This is the outer shell of a prosthetic finger between knuckle and middle joint. It covers the plates that carry the load.

Datum: the knuckle axis, x toward the fingertip, z toward the palm.
- Inside lies a pack of two plates, 5.8 mm wide. At x 50 it carries a bush whose ends stand 0.05 mm proud on either side, 5.9 mm over all. The shell goes on over its front end, 13.8 mm high. At the knuckle it is rounded to 9.4 mm radius and shows on the palm side.
- One plate has an M1.6 thread at x 28.5, z 5.1, in a pad that rises to z 6.9, and a conical seat for an M2 set screw at x 31.5, z −0.7. Both are reached from one side.
- A fixed support, 9.2 mm wide and rounded to 6.2 mm radius, stands inside the root while the shell turns 90° round it.
- At x 50 the next section turns on a ball of 7.2 mm radius and bends 93° toward the palm. Its 2.5 mm pin goes in from the side.
- An object may press with 130 N at x 25.
- Fingers are spaced 21 mm apart. Sixty a year.

A nearly round shell suits turning from bar, and 6061 machines and paints well. It tapers from 9.4 mm radius at the root to 8.7 mm at the mouth, which leaves over 2 mm between neighbouring fingers.

Two bores hollow it: 16.5 mm from the root, so that it clears the fixed support, and 15 mm from the front. Between them stays a web 8 mm long with a broached way 6 mm wide and 14 mm high. That clears the plates by 0.2 mm, and by 0.1 mm the 5.9 mm bush at their front end, which has to pass through. A way only 0.1 mm wider than the plates would leave the bush no play, and the shell might jam there. Pressed hard, its palm-side face bears on the plates' pad; the two screws, both in the web, keep the shell in place.

At the mouth, a spherical socket of 7.65 mm radius leaves 0.45 mm round the ball. The palm side is cut back at 45° and relieved, so that the next section can fold in. A 3 mm notch on one side lets the joint pin in. At the root, a window 6.2 mm wide makes room for the rounded plates.

CAD program (build123d, mm):

```python
"""First section."""

import math
from build123d import *

FIRST_L = 50
SHORT_L = 36
ROOT_R = 9.4
MOUTH_R = 8.7
ROOT_BORE_R = 8.25
SOCKET_R = 7.65
WINDOW_L = 8.5
PLATE_T = 2
LINK_GAP = 1.8
PACK = 2 * PLATE_T + LINK_GAP
PACK_PLAY = 0.2  # the front bush is 0.1 longer than the pack is wide, and passes through the way too
HEAD_R = 6.9  # of the knuckle plates at the middle joint
SHELL_SCREW = (-21.5, 5.1)
SHELL_SET_SCREW = (-18.5, -0.7)
FIRST_SEAM_DEPTH = 0.15


def polar(r, angle):
    return Vector(r * math.cos(math.radians(angle)), r * math.sin(math.radians(angle)))


def bore(start, way, d, depth):
    return Solid.make_cylinder(d / 2, depth, Plane(start, z_dir=way))


def hole(at, along, d, depth, **more):
    """One hole of a drilling jig: d as drawn; tap, ream or sunk (a countersink's diameter) if it is more than drilled; point if the drill's point is drawn."""
    return dict(at=tuple(at), along=tuple(along), d=d, depth=depth, **more)


def drilled(holes):
    cuts = [bore(h["at"], h["along"], h["d"], h["depth"]) for h in holes]
    cuts += [Solid.make_cone(h["d"] / 2, 0, 0.3 * h["d"], Plane(h["at"], z_dir=h["along"]).offset(h["depth"])) for h in holes if "point" in h]
    return cuts + [Solid.make_cone(h["sunk"] / 2 + 1, 0.1, h["sunk"] / 2 + 0.9, Plane(h["at"], z_dir=h["along"]).offset(-1)) for h in holes if "sunk" in h]


def upright(angle):
    """A direction in the side view."""
    return Vector(polar(1, angle).X, 0, polar(1, angle).Y)


def revolved(profile):
    """A round piece about x, under a profile of lines and arcs."""
    start, end = profile[0] @ 0, profile[-1] @ 1
    corners = [end, Vector(end.X, 0), Vector(start.X, 0), start]
    with BuildPart() as piece:
        with BuildSketch():
            add(Face(Wire([*profile, *[Edge.make_line(a, b) for a, b in zip(corners, corners[1:]) if (a - b).length > 1e-6]])))
        revolve(axis=Axis.X)
    return piece.part


def round_arc(r, start, end, x=0):
    return Edge.make_three_point_arc(*[Vector(x, 0) + polar(r, a) for a in (start, (start + end) / 2, end)])


def leaning(x, lean):
    """A plane through x on the axis, leaning forward on the palm side."""
    return Plane((x, 0, 0), x_dir=upright(90 - lean), z_dir=upright(-lean))


def side_hole(x, z, d, depth=20, **more):
    return hole((x, -10, z), (0, 1, 0), d, depth, **more)


def first_profile(length):
    return [round_arc(ROOT_R, 98, 90), Edge.make_three_point_arc((0, ROOT_R), (length / 2, (ROOT_R + MOUTH_R) / 2 + 0.15), (length, MOUTH_R))]


def window_outline():
    with BuildSketch() as outline:
        with Locations((WINDOW_L - 7, 0)):
            RectangleRounded(14, PACK + 0.4, 1.6)
    return outline.sketch


def relief_outline(length):
    """Room for the middle section when it is bent."""
    with BuildSketch() as outline:
        with Locations((length + 0.5, 0)):
            SlotCenterToCenter(2, 2 * SOCKET_R + 0.1)
    return outline.sketch


def notches(length):
    """From and to, along x: one lets the middle joint's pin in; only the short section has the other, at its root."""
    return [(length + 2, length), *([(-3, 0)] if length == SHORT_L else [])]


PLATE_WAY, FRONT_BORE_R, NOTCH_W, RELIEF_Z = (PACK + PACK_PLAY, 2 * HEAD_R + 0.2), 7.5, 3, 1.7
WEB_X, SHELL_SEAT_Y, SHELL_SEAT_D = (SHELL_SCREW[0] - 2.8, SHELL_SET_SCREW[0] + 2.2), -4.1, 3.4  # WEB_X from the middle joint


def first_seam(length):
    """The ends of the groove's root, from the window to the mouth."""
    return [Vector(p.X, 0, p.Y - FIRST_SEAM_DEPTH) for p in first_profile(length)[1].positions((0.12, 0.88))]


def first_jig(length):
    return [side_hole(length + SHELL_SCREW[0], SHELL_SCREW[1], 1.7, 8), side_hole(length + SHELL_SET_SCREW[0], SHELL_SET_SCREW[1], 2, 7.5, tap=True)]


length = FIRST_L

with BuildPart() as section:
    add(revolved(first_profile(length)))
    add(bore((length + WEB_X[0], 0, 0), (-1, 0, 0), 2 * ROOT_BORE_R, length), mode=Mode.SUBTRACT)
    add(bore((length + WEB_X[1], 0, 0), (1, 0, 0), 2 * FRONT_BORE_R, length), mode=Mode.SUBTRACT)
    with Locations((length, 0, 0)):
        Sphere(SOCKET_R, rotation=(0, 90, 0), mode=Mode.SUBTRACT)
    with BuildSketch(Plane.YZ):
        Rectangle(*PLATE_WAY)
    extrude(amount=length, mode=Mode.SUBTRACT)
    split(bisect_by=leaning(length, -45), keep=Keep.BOTTOM)
    for outline, z in ((window_outline(), 0), (relief_outline(length), RELIEF_Z)):
        extrude(Pos(0, 0, z) * outline, amount=ROOT_R + 1, mode=Mode.SUBTRACT)
    root, mouth = first_seam(length)
    with BuildSketch(Plane(root, x_dir=(0, 1, 0), z_dir=mouth - root)):
        with Locations((0, 1)):
            RegularPolygon(1, 3, rotation=-90)
    extrude(amount=(mouth - root).length, mode=Mode.SUBTRACT)
    for start, end in notches(length):
        with BuildSketch(Plane.XZ):
            SlotCenterPoint(((start + end) / 2, 0), (end, 0), NOTCH_W)
        extrude(amount=ROOT_R + 1, mode=Mode.SUBTRACT)
    add(bore((length + SHELL_SCREW[0], SHELL_SEAT_Y, SHELL_SCREW[1]), (0, -1, 0), SHELL_SEAT_D, 7), mode=Mode.SUBTRACT)
    add(drilled(first_jig(length)), mode=Mode.SUBTRACT)

result = section.part
```
